Needed: the front cover of a delivery robot's base, 1,000 a year. It comes off for repairs without lifting the cabin above.

Datum: robot's middle, on the floor; front is −y.

- Rear shell: seam through y = 40 at height 89, leaning 3° forward as it rises; 1 mm gap, no view inside. Its edge is thinned from inside to 1.4 mm, over 6 mm.
- Bumper below: top at 89, 512 mm square; stay 1 mm clear.
- Deck: 416 mm square, top at 233, M4 threads at (±40,−160) and (±120,−160), screwed from above.
- Neck: lies on this part at height 249, 370 mm square, with 3 mm pegs at (±182,−160) and (±182,22).
- Cabin posts: 20 mm across at (±165,−112). The cover slides off forward past them.
- Scanner: 77 mm square at (0,−105), rises through the top.
- Front wall: a flush panel, 81 × 39 mm, rim 1.5 mm thick, body 75 × 33, centred at 135; two ultrasonic heads, 17.9 mm across, 33 apart, at 196, looking level.
- Knees, trolleys, disinfectant.

Removal decides the top: whatever encloses a post would trap the shell. The opening for the scanner therefore runs on to the seam, out to x = 177.5, which leaves 2.5 mm beside each post. What remains is a U.

The shell is moulded in ABS with a 3 mm wall. The flanks lean about 4.6°, far more than the tool needs. A ledge 1 mm wide runs round the shoulder, and leaves 2.1 mm of wall at its root.

Four bosses stand on the deck and take the screws. The arms of the U have no screw, so a 30 mm rib under each rests on the deck. Four 3.3 mm holes take the neck's pegs.

The panel's window has a 3 mm ledge, 1.5 mm deep, so the panel lies flush. Window and ultrasonic holes share the front wall, and one slide forms them all.

At the seam a thinned lip runs 5 mm under the rear shell and closes the gap to the eye.

The part in CadQuery (millimetres):

```python
"""Front shell."""

import math
import cadquery as cq


def pairs(*places):
    """Each place with its mirror image across x = 0."""
    return [(side * x, *rest) for x, *rest in places for side in (1, -1)]


WALL = 3  # of the mouldings
DRAFT = 1  # degrees
SEAM = 1.5
BASE_CORNER = 178
BUMPER_TOP = 89
BASE_TOP = 249
SHELL_FOOT, SHOULDER_Z = BUMPER_TOP + SEAM, 216
SHELL_PROFILE = [(252, SHELL_FOOT), (242, SHOULDER_Z, 4), (215, BASE_TOP, 4), (BASE_CORNER, BASE_TOP)]
SHELL_LEAN = math.atan2(SHELL_PROFILE[0][0] - SHELL_PROFILE[1][0], SHOULDER_Z - SHELL_FOOT)  # radians
SHOULDER_LEDGE = 1.2  # the fine step round the shoulder
SPLIT_Y, SPLIT_LEAN, SPLIT_GAP = 40, 3, 1  # the seam across the base, at the top of the bumper
LAP = 6
SONAR_D, SONAR_PITCH, SONAR_Z = 18, 33, 196
PANEL_W, PANEL_H, PANEL_R, PANEL_Z = 82, 40, 4, 135
PANEL_T = 1.5
PANEL_LEDGE = 3
NECK_OPENING = 150
NECK_PEG_D, NECK_PEGS = 3, pairs((182, -160), (182, 22))  # they steady the front neck's long sides in the front shell
CLEAR = {2: 2.4, 3: 3.4, 4: 4.5, 5: 5.5, 6: 6.6, 10: 10.5}  # ISO 273 clearance holes
BASE_DECK_Z = 229
BASE_DECK_T = 4
BASE_DECK_TOP = BASE_DECK_Z + BASE_DECK_T
SHELL_SCREWS = pairs((40, -160), (120, -160))
SHELL_FEET, FOOT_L, POST_ROOM, BAY_BACK = pairs((185.5, 0)), 30, 12.5, 171.5
POST_X, POST_Y = 165, 167
RIB_T = 1.7
UP = (0, 0, 1)
DOWN = (0, 0, -1)
ACROSS = (1, 0, 0)
ALONG = (0, 1, 0)
FAR = 700
SPLIT_PLANE = cq.Plane((0, SPLIT_Y, BUMPER_TOP), ACROSS, (0, 1, math.tan(math.radians(SPLIT_LEAN))))
WALL_PLANE = cq.Plane((0, -SHELL_PROFILE[0][0], SHELL_FOOT), ACROSS, (0, -math.cos(SHELL_LEAN), math.sin(SHELL_LEAN)))
PANEL_PLANE = cq.Plane(WALL_PLANE.toWorldCoords((0, PANEL_Z - SHELL_FOOT)), ACROSS, WALL_PLANE.zDir)


def outline(points):
    """A closed sketch through the points; a third number rounds that corner."""
    sketch = cq.Sketch().polygon([p[:2] for p in (*points, points[0])])
    for p in points:
        if len(p) > 2 and p[2] > 0:
            corner = cq.selectors.NearestToPointSelector((p[0], p[1], 0))
            sketch = sketch.reset().vertices(corner).fillet(p[2])
    return sketch.reset()


def beside(line, distance):
    """The open line moved to its left; its ends stay on their level, or on their upright if the line ends level."""
    points = [cq.Vector(p[0], p[1], 0) for p in line]
    ways = [(b - a).normalized() for a, b in zip(points, points[1:])]
    moved = []
    for k, point in enumerate(points):
        a, b = ways[max(k - 1, 0)], ways[min(k, len(ways) - 1)]
        shift = cq.Vector(-a.y - b.y, a.x + b.x, 0) * (distance / (1 + a.dot(b)))
        if k in (0, len(ways)) and abs(a.y) > 0.1:
            shift = cq.Vector(-distance / a.y, 0, 0)
        radius = max(line[k][2] - math.copysign(1, a.cross(b).z) * distance, 0) if len(line[k]) > 2 else 0
        moved.append((point.x + shift.x, point.y + shift.y, radius))
    return moved


def ring(section, corner):
    """The closed section carried round a square with round corners."""
    start = cq.Workplane("XZ", origin=(0, corner, 0))
    side = start.placeSketch(outline(section)).extrude(2 * corner)
    bend = start.placeSketch(outline(section)).revolve(90, (corner, 0), (corner, 1))
    quarter = side.union(bend)
    whole = quarter
    for turn in (90, 180, 270):
        whole = whole.union(quarter.rotate((0, 0, 0), UP, turn))
    return whole


def filled(profile, corner):
    """The solid inside an open profile."""
    low, high = profile[0][1], profile[-1][1]
    core = (
        cq.Workplane("XY", origin=(0, 0, low))
        .rect(2 * corner, 2 * corner)
        .extrude(high - low)
    )
    return ring([*profile, (corner, low)], corner).union(core)


def post(d, height, point, way, draft=DRAFT / 2):
    """A drafted boss or core pin that starts d across at point and grows wider along way."""
    end_radius = d / 2 + height * math.tan(math.radians(draft))
    return cq.Workplane(obj=cq.Solid.makeCone(d / 2, end_radius, height, cq.Vector(*point), cq.Vector(*way)))


def shell_body(depth):
    return filled(beside(SHELL_PROFILE, depth), BASE_CORNER)


def shoulder_ledge():
    riser, high = SHELL_PROFILE[1][0] - SHOULDER_LEDGE, 4 * SHOULDER_LEDGE
    return ring(
        [
            (riser, SHOULDER_Z),
            (riser + high, SHOULDER_Z),
            (riser + high, SHOULDER_Z + high),
            (riser - high * math.tan(SHELL_LEAN), SHOULDER_Z + high),
        ],
        BASE_CORNER,
    )


def before_split(offset):
    """All the room in front of the seam, moved back by offset."""
    return cq.Workplane(SPLIT_PLANE).workplane(offset=offset).rect(2 * FAR, 2 * FAR).extrude(-FAR)


def panel_cut(width, height, radius, depth):
    """A rounded window in the leaning front wall, cut level to depth."""
    rim = (
        cq.Workplane(PANEL_PLANE)
        .rect(width - 2 * radius, height - 2 * radius)
        .offset2D(radius)
        .translate((0, -WALL, 0))
        .val()
    )
    return cq.Workplane(obj=cq.Solid.extrudeLinear(rim, [], cq.Vector(0, WALL + depth, 0)))


def lidar_bay(back):
    """The opening for the scanner and the cabin's posts, which reaches to y = back between them; what is cut by it slides off past the posts."""
    slot_back = POST_Y + POST_ROOM
    slots = (
        cq.Workplane("XY")
        .pushPoints(pairs((POST_X, (slot_back - NECK_OPENING) / 2)))
        .slot2D(slot_back + NECK_OPENING, 2 * POST_ROOM, 90)
        .extrude(FAR)
    )
    return (
        cq.Workplane("XY")
        .moveTo(0, (back - NECK_OPENING) / 2)
        .rect(2 * POST_X, NECK_OPENING + back)
        .extrude(FAR)
        .union(slots)
    )


lap = shell_body(WALL / 2 + 0.1).intersect(before_split(LAP - SPLIT_GAP / 2))
shell = (
    shell_body(0)
    .cut(shoulder_ledge())
    .intersect(before_split(-SPLIT_GAP / 2))
    .union(lap)
    .cut(shell_body(WALL))
)

for x, y in SHELL_SCREWS:
    shell = shell.union(post(8.5, BASE_TOP - WALL - BASE_DECK_TOP, (x, y, BASE_DECK_TOP), UP))

# drafted ribs with their roots sunk into the wall
rib_root = BASE_TOP - WALL + 1
for x, y in SHELL_FEET:
    rib = (
        cq.Workplane(cq.Plane((x, y, rib_root), ALONG, DOWN))
        .rect(FOOT_L, RIB_T)
        .extrude(rib_root - BASE_DECK_TOP, taper=DRAFT)
    )
    shell = shell.union(rib)

shell = shell.cut(lidar_bay(BAY_BACK))

peg_holes = (
    cq.Workplane("XY", origin=(0, 0, BASE_TOP))
    .pushPoints(NECK_PEGS)
    .circle(NECK_PEG_D / 2 + 0.15)
    .extrude(-WALL)
)
shell = shell.cut(peg_holes)

for x, y in SHELL_SCREWS:
    shell = shell.cut(post(CLEAR[4], BASE_TOP - BASE_DECK_TOP, (x, y, BASE_TOP), DOWN))

# the rebated window of the front panel and the holes of the ultrasonic pair
sonars = (
    cq.Workplane("XZ", origin=WALL_PLANE.toWorldCoords((0, SONAR_Z - SHELL_FOOT)).toTuple())
    .pushPoints(pairs((SONAR_PITCH / 2, 0)))
    .circle(SONAR_D / 2)
    .extrude(2 * WALL, both=True)
)
shell = (
    shell
    .cut(panel_cut(PANEL_W, PANEL_H, PANEL_R, PANEL_T / math.cos(SHELL_LEAN)))
    .cut(panel_cut(PANEL_W - 2 * PANEL_LEDGE, PANEL_H - 2 * PANEL_LEDGE, PANEL_R - 2, 2 * WALL))
    .cut(sonars)
)

result = shell
```
